We drive a milling spindle at one sixth of its motor's speed, by an MXL toothed belt (2.032 mm pitch, 4.8 mm wide) and a wheel of 60 teeth. The small wheel on the motor is yours.

Heights count from the motor's face. The plain shaft is 2.3 mm across and ends at 13. The belt's middle runs at 9. A fixed lid fills the space up to 3. The big wheel's flanges already keep the belt from wandering.

The motor turns at 20,000 rpm. It gives 0.008 N m in use and 0.028 N m at a stall. The wheel must not slip or wobble on the shaft, and it stays there for the motor's life. Dry, warm air blows past. 500 a year.

One sixth of 60 teeth is ten, which makes a wheel only 6 mm across its tips. There is no room for a set screw, so it is pressed on: the bore is 2.28 mm for the 2.3 mm shaft.

Brass suits this. It comes as drawn bar with the ten MXL grooves already in it, so the job is turning, reaming and parting, with no tooth cutting. Between the bore and the groove floors stays a wall of about 1.1 mm.

The toothed face is 6 mm long, which leaves 0.6 mm on each side of the belt. It needs no flanges, since the big wheel has them.

A hub 2 mm long on the motor's side lengthens the press fit to 7.7 mm, which holds the wheel straighter on the thin shaft. It is turned to 4.4 mm, just below the groove floors, so it comes out round. It ends 1 mm above the lid. A small countersink leads the shaft in.

The model, in build123d:

```python
"""Pinion. The toothed face starts at z = 0, which is 6 above the motor's face; the hub points down to the motor."""

import math
from build123d import *

LEAD_IN = 0.3
BELT_PITCH = 2.032
BELT_LAND = 0.254
PINION_TEETH = 10
TOOTH_LEAN = math.tan(math.radians(20))
GROOVE_W, GROOVE_D, GROOVE_R = 0.84, 0.69, 0.13  # the groove at its floor, ISO 5294; it opens to 1.34
PINION_FACE, PINION_HUB_D, PINION_HUB_L = 6, 4.4, 2
MOTOR_SHAFT = 2.3
DOWN = (Align.CENTER, Align.CENTER, Align.MAX)
CUT = Mode.SUBTRACT


def across(x, y, z, way):
    """A place whose z points along the given way."""
    return Location(Plane((x, y, z), z_dir=way))


def pulley_section(teeth):
    """Standard MXL grooves: flanks at 20 degrees, tips rounded."""
    tip = teeth * BELT_PITCH / (2 * math.pi) - BELT_LAND
    mouth = GROOVE_W / 2 + GROOVE_D * TOOTH_LEAN
    with BuildSketch() as section:
        Circle(tip)
        with PolarLocations(tip, teeth):
            Polygon((-GROOVE_D, -GROOVE_W / 2), (0, -mouth), (0, mouth), (-GROOVE_D, GROOVE_W / 2), align=None, mode=CUT)
        fillet([v for v in section.vertices() if Vector(v).length > tip - 0.01], GROOVE_R)
    return section.sketch


PINION_BORE = MOTOR_SHAFT - 0.02

with BuildPart() as pinion:
    extrude(pulley_section(PINION_TEETH), amount=PINION_FACE)
    Cylinder(PINION_HUB_D / 2, PINION_HUB_L, align=DOWN)
    with Locations(across(0, 0, -PINION_HUB_L, (0, 0, -1))):
        CounterSinkHole(PINION_BORE / 2, PINION_BORE / 2 + LEAD_IN, counter_sink_angle=90)

result = pinion.part
```
